This is the top of an egg-shaped case, and also the body shell of the toy quadcopter packed in it. Heights are from the egg's belly, radii from its axis.
- Continue the lower shell's outside: a 113 mm arc, upright at radius 39.5 at the belly. Total height at most 90.
- The shell's edge follows 29.1 − 8.3 cos 4θ. Leave a small even gap.
- Shell sockets: 2.4 mm bore, radius 34, at 15° and every 90°, open upward. Nothing may reach below 22 inside them.
- Shell barbs at 0°, 90°…: 5 mm wide, tip at radius 36.2 and height 22.5, underside 30° from upright. Opening by hand takes at most 20 N.
- Four 2.5 mm square booms pass out level at height 41, at 45°, 135°…
- Four 1.7 mm thread-forming screws come from below at radius 24, from 22.5° every 90°. Seats at 43.9, at the bottom of round 3.7 mm recesses that open upward at 47; tips reach 50.6.
- Clear the rim that stands round these recesses: outer radius 27.3, 1.3 mm thick, up to 48.5.
- It flies: at most 10 g. The skin is printed.
- 100,000 a year.

Since it flies, the wall is as thin as I can fill: 0.9 mm of ABS. About 8,500 mm² of skin then weighs 8 g, where 1.2 mm would weigh over 10 g.

Injection moulding forms skin, bosses, pegs and catches in one shot. The mould parts along the lobed rim. The gate sits at the tip in a dimple 0.25 mm deep, away from the printed face.

Slots 3.4 mm wide run up to 43 and leave 0.45 mm each side of a boom. Four pegs, 2.1 mm at their chamfered ends, enter the sockets by about 3 mm.

A 6 mm wide bead inside each lobe catches 0.35 mm under its barb. The lobe itself is the spring, both in use and when the bead strips off the core.

The 3.4 mm screw bosses are cored right up to the wall, so that the outside doesn't sink, and thin ribs tie them to it.

The model, in build123d:

```python
"""Canopy."""

import functools
import math
from build123d import *

DRAFT = 1.0
DIAGONALS = (45, 135, 225, 315)         # notches and arms
EGG_R = 39.5
EGG_UP = ((113, 26), (68, 53))          # a nose arc closes it on the axis
EGG_DOWN = ((66, -37), (19, -80))       # a flat closes it
WAVE_Z = 29.3
WAVE_RISE = 8.3
PEG_R, PEG_TURN, PEG_D, PEG_END = 34, 15, 2.2, 22      # the pegs end at the lowest height allowed in the sockets
CANOPY_WALL = 0.9                       # the thinnest that ABS fills
CANOPY_BOSS_D, CANOPY_BOSS_H = 3.4, 16
SLOT_W, SLOT_TOP = 3.4, 43
DIMPLE_D, DIMPLE_DEEP, PIP_D = 4, 0.25, 1.8
EYE_D = 4.4
EYE_Z = 17
BEAD_W = 6
BEAD_H = 0.6
BEAD_Z = 21.9
CATCH_HOLD = 30
HINGE_ABOVE_BELLY = 41
ROOT_W = 5
WALL = 1.0
COVER_Z = ROOT_W / 2
COVER_RIM_H = 4
SCREW_D = 1.7
SCREW_PILOT = 1.35
BOSS_D = 3.8
SPIGOT_DEEP = 0.6
MOUNT_R, MOUNT_TURN = 24, 22.5          # the canopy's screws


def sin(angle):
    return math.sin(math.radians(angle))


def cos(angle):
    return math.cos(math.radians(angle))


def tan(angle):
    return math.tan(math.radians(angle))


def polar(r, angle):
    return r * cos(angle), r * sin(angle)


def egg_arcs():
    """The egg's outline from its flat to its nose: (centre r, centre z, radius, first slope, last slope)."""
    arcs = []
    for rows in (EGG_DOWN, (*EGG_UP, (None, 90))):
        r, z, slope = EGG_R, 0, 0
        for radius, end in rows:
            radius = radius or r / cos(slope)
            centre = r - radius * cos(slope), z - radius * sin(slope)
            arcs.append((*centre, radius, *sorted((slope, end))))
            r, z, slope = centre[0] + radius * cos(end), centre[1] + radius * sin(end), end
    return sorted(arcs, key=lambda arc: arc[3])


EGG_BOTTOM = egg_arcs()[0][1] + egg_arcs()[0][2] * sin(egg_arcs()[0][3])
EGG_TOP = egg_arcs()[-1][1] + egg_arcs()[-1][2]


def egg_r(z, inset):
    """The egg's radius at a height, under a skin of this thickness."""
    return next(r + math.sqrt((radius - inset) ** 2 - (z - centre) ** 2) for r, centre, radius, _, last in egg_arcs() if z <= centre + (radius - inset) * sin(last))


BEAD_R = egg_r(BEAD_Z, CANOPY_WALL) - BEAD_H


@functools.cache
def egg(inset=0.0):
    """The solid egg, less a skin of this thickness; its belly is at z = 0."""
    with BuildPart() as solid:
        with BuildSketch(Plane.XZ):
            with BuildLine():
                arcs = [CenterArc((r, z), radius - inset, first, last - first) for r, z, radius, first, last in egg_arcs()]
                Polyline(arcs[-1] @ 1, (0, EGG_BOTTOM - 1), ((arcs[0] @ 0).X, EGG_BOTTOM - 1), arcs[0] @ 0)
            make_face()
        revolve(axis=Axis.Z)
        split(bisect_by=Plane.XY.offset(EGG_BOTTOM + inset))
    return solid.part


@functools.cache
def below_wave(lift=0.0):
    """All that lies under the four-lobed line on which the egg opens."""
    def ring(r, z, rise):
        turns = [MOUNT_TURN + 7.5 * k for k in range(48)]
        points = [Vector(*polar(r, turn), z - rise * cos(4 * turn)) for turn in turns]
        return Wire([Edge.make_spline(points, periodic=True, parameters=list(range(49)))])
    z = WAVE_Z + lift
    return Solid.make_loft([ring(12, z, 0), ring(26, z, WAVE_RISE), ring(75, z, WAVE_RISE), ring(75, EGG_BOTTOM, 0)], ruled=True)


def cone(d, height, draft=DRAFT):
    """A drafted round of diameter d at z = 0 that narrows over height, upward or downward."""
    with BuildPart() as solid:
        with BuildSketch():
            Circle(d / 2)
        extrude(amount=height, taper=draft)
    return solid.part


def prism(length, width, height, draft=DRAFT):
    """A drafted block of length by width at z = 0 that narrows over height, upward or downward."""
    less = 2 * abs(height) * tan(draft)
    with BuildPart() as solid:
        with BuildSketch():
            Rectangle(length, width)
        with BuildSketch(Plane.XY.offset(height)):
            Rectangle(length - less, width - less)
        loft(ruled=True)
    return solid.part


def along_wall(outline, width):
    """An outline of (r, z), swept round the egg's axis to this width on either side of +x together."""
    angle = math.degrees(width / outline[0][0])
    with BuildPart() as strip:
        with BuildSketch(Plane.XZ.rotated((0, 0, -angle / 2))):
            Polygon(*outline, align=None)
        revolve(axis=Axis.Z, revolution_arc=angle)
    return strip.part


def eye(width, height):
    """The drafted lug that ties a peg or its socket to the egg's wall."""
    with BuildPart() as lug:
        with BuildSketch(Plane.XY.offset(EYE_Z + height)):
            with Locations((PEG_R + EYE_D / 2, 0)):
                SlotCenterToCenter(EYE_D, width + 2 * height * tan(DRAFT / 2))
        extrude(amount=-height, taper=DRAFT / 2)
    return lug.part


def peg():
    with BuildPart() as pin:
        add(cone(PEG_D - 0.1, WAVE_Z - PEG_END, -DRAFT / 2))
        chamfer(pin.edges().sort_by(Axis.Z)[0], 0.4)
    return pin.part


mount_z = HINGE_ABOVE_BELLY + COVER_Z + WALL - SPIGOT_DEEP
rib_z = HINGE_ABOVE_BELLY + COVER_Z + WALL + COVER_RIM_H + 0.5
with BuildPart() as inside:
    with PolarLocations(0, 4, PEG_TURN):
        add(eye(PEG_D + 0.1, WAVE_Z - EYE_Z + WAVE_RISE))
    with PolarLocations(MOUNT_R, 4, MOUNT_TURN):                    # screw bosses and their ties
        with Locations((0, 0, mount_z)):
            add(cone(CANOPY_BOSS_D, CANOPY_BOSS_H, -DRAFT / 2))
        with Locations((BOSS_D, 0, rib_z)):
            add(prism(2 * BOSS_D - SCREW_D, CANOPY_WALL, 10, -DRAFT / 2))
    with PolarLocations(0, 4):                                      # beads; the lobes spring off the core
        add(along_wall([(BEAD_R, BEAD_Z), (BEAD_R, BEAD_Z - 0.15), (BEAD_R + 1.5, BEAD_Z - 1.65), (BEAD_R + 1.5, BEAD_Z + 1.5 / tan(CATCH_HOLD))], BEAD_W))
    add(egg(CANOPY_WALL / 2), mode=Mode.INTERSECT)
with BuildPart() as pilots:                                         # cored out to the wall, so that the skin doesn't sink
    with PolarLocations(MOUNT_R, 4, MOUNT_TURN):
        with Locations((0, 0, mount_z)):
            add(cone(SCREW_PILOT + 0.1, CANOPY_BOSS_H, DRAFT / 2))
    add(egg(CANOPY_WALL + 0.1), mode=Mode.INTERSECT)
with BuildPart() as canopy:
    add(egg())
    add(egg(CANOPY_WALL), mode=Mode.SUBTRACT)
    add(inside.part)
    add(below_wave(), mode=Mode.SUBTRACT)
    with PolarLocations(PEG_R, 4, PEG_TURN):
        with Locations((0, 0, PEG_END)):
            add(peg())
    with PolarLocations(EGG_R - 8, 4, DIAGONALS[0]):                # slots for the raised booms
        with Locations((0, 0, SLOT_TOP - 10)):
            add(prism(8, SLOT_W + 20 * tan(DRAFT), 10), mode=Mode.SUBTRACT)
    add(pilots.part, mode=Mode.SUBTRACT)
    with BuildSketch(Plane.XY.offset(EGG_TOP - DIMPLE_DEEP)):       # the dimple round the gate
        Circle(DIMPLE_D / 2)
        Circle(PIP_D / 2, mode=Mode.SUBTRACT)
    extrude(amount=1, mode=Mode.SUBTRACT)

result = canopy.part
```
